- Terminal plate on the inside wall of a plastic battery holder, four in each.
- Fixed by a 3 mm brass eyelet with a rounded 4.6 mm flange, 0.3 mm high; the eyelet's axis is the datum and the wall is z = 0.
- On three of the four, the eye of a spring made of 0.6 mm wire goes round the eyelet between this part and the wall, and its wire runs out to one side. It must be gripped well enough to carry the current.
- On two of them a 1.6 mm insulated lead is soldered on. No soldering heat may reach the plastic.
- A cell's button, 6.6 mm across, slides in sideways over three of them and must not catch. Its edge is bevelled 0.3 mm, and a ramp on the wall, 0.25 mm high, lifts it just before it meets the disc.
- The cell's end covers the tag as well. At the minus pole the longest cell, of 69 mm, comes within 1.7 mm of the wall.
- Up to 3.9 A.
- The bay's side walls are 9.3 mm from the axis.
- 8,000 a year.

One shape does three jobs, so one set of tools covers all 8,000. It is blanked and domed from 0.4 mm brass C260, which forms well, then nickel plated against tarnish.

The disc is 8.4 mm across and rises 0.55 ±0.03 mm, a little less than the spring's 0.6 mm wire. The wire's eye lies under the dome and keeps the rim 0.02 to 0.08 mm off the wall until the eyelet is set, so the eye is always pinched first. With a rise of 0.6 mm there would be no squeeze on the wire once the rim is down, and a dome pressed 0.05 mm too high would take the eyelet's force on its rim and could leave the eye loose. On the one contact without a spring, the rim rests on the wall. A cell's button comes off the wall's ramp 0.25 mm up, so its bevel reaches to 0.55 mm and rides over the rim's edge, which is 0.4 mm up on the bare wall and at most 0.48 mm over a spring's eye. Without the ramp it would catch. The dome's slope then lifts it to the eyelet's rounded flange, where a flat plate lying on the wire would meet it with an edge 1 mm up.

A tag 2.4 mm wide runs out to 8.6 mm from the axis. It is raised like the dome, so the spring's wire can leave under it. The lead is soldered to its end on the bench, before riveting, so the plastic never sees the iron. With the wire under it, the tag's top is 1 mm from the wall, which leaves 0.7 mm under the longest cell, so the strands are spread flat, the joint is kept to 0.6 mm high and the insulation stops short of the tag. The hole is 3.1 mm for the 3 mm eyelet.

The model, in CadQuery:

```python
"""Cell contact. A domed washer with a raised tag: it clamps a spring's eye on the wall, and a lead is soldered to the tag before riveting."""

import cadquery as cq

EYELET_HOLE = 3.1
CONTACT_D, CONTACT_T, DOME_TOP_D, TAG_W, TAG_L = 8.4, 0.4, 4.8, 2.4, 8.6
SPRING_WIRE, EYE_SQUEEZE = 0.6, 0.05
DOME_RISE = SPRING_WIRE - EYE_SQUEEZE  # +-0.03: always lower than the wire, so that the eye is pinched before the rim is down
DOME_H = DOME_RISE + CONTACT_T


def contact_form(reach):
    """What lies under the contact, out to that radius: a flat-topped cone a little lower than a spring's wire, and a ridge that runs from it along x."""
    top, half = DOME_TOP_D / 2, TAG_W / 2
    fall = DOME_RISE * (reach - top) / (CONTACT_D / 2 - top)
    cone = (
        cq.Workplane("XZ")
        .polyline([(0, DOME_RISE - fall), (reach, DOME_RISE - fall), (top, DOME_RISE), (0, DOME_RISE)])
        .close()
        .revolve(360, (0, 0, 0), (0, 1, 0))
    )
    ridge = (
        cq.Workplane("YZ")
        .polyline([
            (-half - reach + top, DOME_RISE - fall),
            (half + reach - top, DOME_RISE - fall),
            (half, DOME_RISE),
            (-half, DOME_RISE),
        ])
        .close()
        .extrude(reach)
    )
    return cone.union(ridge)


form = contact_form(TAG_L + 1)
tag = cq.Workplane("XY").box(TAG_L, TAG_W, DOME_H + 1, centered=(False, True, False))
contact = (
    cq.Workplane("XY")
    .circle(CONTACT_D / 2)
    .extrude(DOME_H + 1)
    .union(tag)
    .edges("|Z")
    .edges(cq.selectors.BoxSelector((1, -TAG_W, -1), (TAG_L + 1, TAG_W, DOME_H + 2)))
    .fillet(0.5)
    .faces(">Z")
    .workplane(origin=(0, 0, 0))
    .hole(EYELET_HOLE)
    .intersect(form.translate((0, 0, CONTACT_T)))
    .cut(form)
)

result = contact
```
